Four of these carry a drone's camera gimbal and keep the rotors' shake out of the picture. Each joins a 1.2 mm deck to a 1.5 mm plate that floats 3.8 mm above it; both have 3.4 mm holes in line. The gimbal weighs about 135 g and is carried by the four together. Its camera, most of that weight, hangs 14.5 mm ahead of the front two, so that these are pressed and the rear two pulled. In a hover the rotors turn at 5,000 rpm, so the shake comes at 83 Hz. The gimbal may sway 1.3 mm sideways before its pan motor meets the edge of the deck's opening, and rise 2 mm before its arm meets the deck from below. The mounts go in by hand without glue, work from 0 to 40 °C, and are needed at 80,000 a year.

To isolate 83 Hz, the gimbal should swing at about half that. For 135 g this asks for roughly 2.3 N/mm per mount. A plain silicone column 2.9 mm across and 3.8 mm long, at 30 Shore A, would come to about 2.0 N/mm. But the shoulders leave only 1.6 mm of waist between their slopes and stiffen it to about 3 N/mm, or 47 Hz, which would let nearly half of the shake through. So the silicone must be 20 Shore A, with a modulus of about 0.73 MPa instead of 1.14: 3 x 0.73 / 1.14 = 1.9 N/mm, or 38 Hz, which lets through about a quarter. These figures rest on a handbook stiffness, leave out how the ends give over the holes, and take the weight as midway between the four. It lies further forward, so the gimbal also rocks, at other frequencies. All this needs a shake test.

So the middle is a plain 2.9 mm waist with rounded ends, where tearing would otherwise start. At each end a 5.4 mm shoulder rests against the sheet, and a neck fills the 3.4 mm hole. Beyond it a 4.6 mm head snaps through and holds. A head that ended at 3.6 mm would still be 0.2 mm wider than the hole, with nothing to pull it by. So each head tapers over 2 mm into a tail 2.6 mm across and 12 mm long, which is threaded through the hole, pulled, and then cut off where the taper ends. When the head meets the plate, about 11 mm of tail stands out beyond it for finger and thumb; a 6 mm tail would leave only 5 mm.

The piece is pressed in silicone, in a mould that parts through its axis, since shoulders and heads are undercuts in any other direction.

CAD program (build123d, mm):

```python
"""Damper. z = 0 is the deck's upper face, and z points to the plate."""

import math
from build123d import *

WALL = 1.2
NOSE_DECK = 82
PAN_TOP, GIMBAL_PLATE_T = 87, 1.5  # the plate's underside, on the same scale as the deck's underside at 82, and its thickness
DAMPER_NECK = 3.4
DAMPER_WAIST = 2.9
DAMPER_HEAD, DAMPER_TAIL = 2, (2.6, 12)  # the head's length; the tail's diameter and length. A tail pulls its head through the hole, and is then cut off


def side_view(y=0):
    """Sketches of (x, z) that grow toward -y."""
    return Plane((0, y, 0), x_dir=(1, 0, 0), z_dir=(0, -1, 0))


def shape(points, plane=Plane.XY, r=0):
    """A face from its corners (u, v) or (u, v, radius)."""
    if sum(a[0] * b[1] - b[0] * a[1] for a, b in zip(points, points[1:] + points[:1])) < 0:
        points = points[::-1]
    corners, ends, edges = [Vector(p[0], p[1]) for p in points], [], []
    for k, here in enumerate(corners):
        back, ahead = ((corners[i % len(corners)] - here).normalized() for i in (k - 1, k + 1))
        radius, half = (points[k][2] if len(points[k]) > 2 else r), math.radians(back.get_angle(ahead) / 2)
        run = radius / math.tan(half) if half < 1.56 else 0
        ends.append((here + back * run, here + ahead * run))
        if run:
            edges.append(Edge.make_three_point_arc(ends[-1][0], here + (back + ahead).normalized() * (radius / math.sin(half) - radius), ends[-1][1]))
    edges += [Edge.make_line(a[1], b[0]) for a, b in zip(ends, ends[1:] + ends[:1]) if (a[1] - b[0]).length > 1e-6]
    face = Face(Wire(edges))
    return plane * (face if face.normal_at().Z > 0 else -face)


def turn(profile):
    """A profile (radius, z) for revolve."""
    return shape(profile, side_view())


r, gap = DAMPER_NECK / 2, PAN_TOP - NOSE_DECK - WALL
top, seat_r, waist = gap + GIMBAL_PLATE_T, r + 1, DAMPER_WAIST / 2
tail, tip = DAMPER_TAIL[0] / 2, DAMPER_HEAD + DAMPER_TAIL[1]
with BuildPart() as damper:
    revolve(turn([(0, -WALL - tip), (tail, -WALL - tip), (tail, -WALL - DAMPER_HEAD), (r + 0.6, -WALL), (r, -WALL), (r, 0), (seat_r, 0), (seat_r, 0.5), (waist, 1.1, 0.6), (waist, gap - 1.1, 0.6),
                  (seat_r, gap - 0.5), (seat_r, gap), (r, gap), (r, top), (r + 0.6, top), (tail, top + DAMPER_HEAD), (tail, top + tip), (0, top + tip)]), Axis.Z)

result = damper.part
```
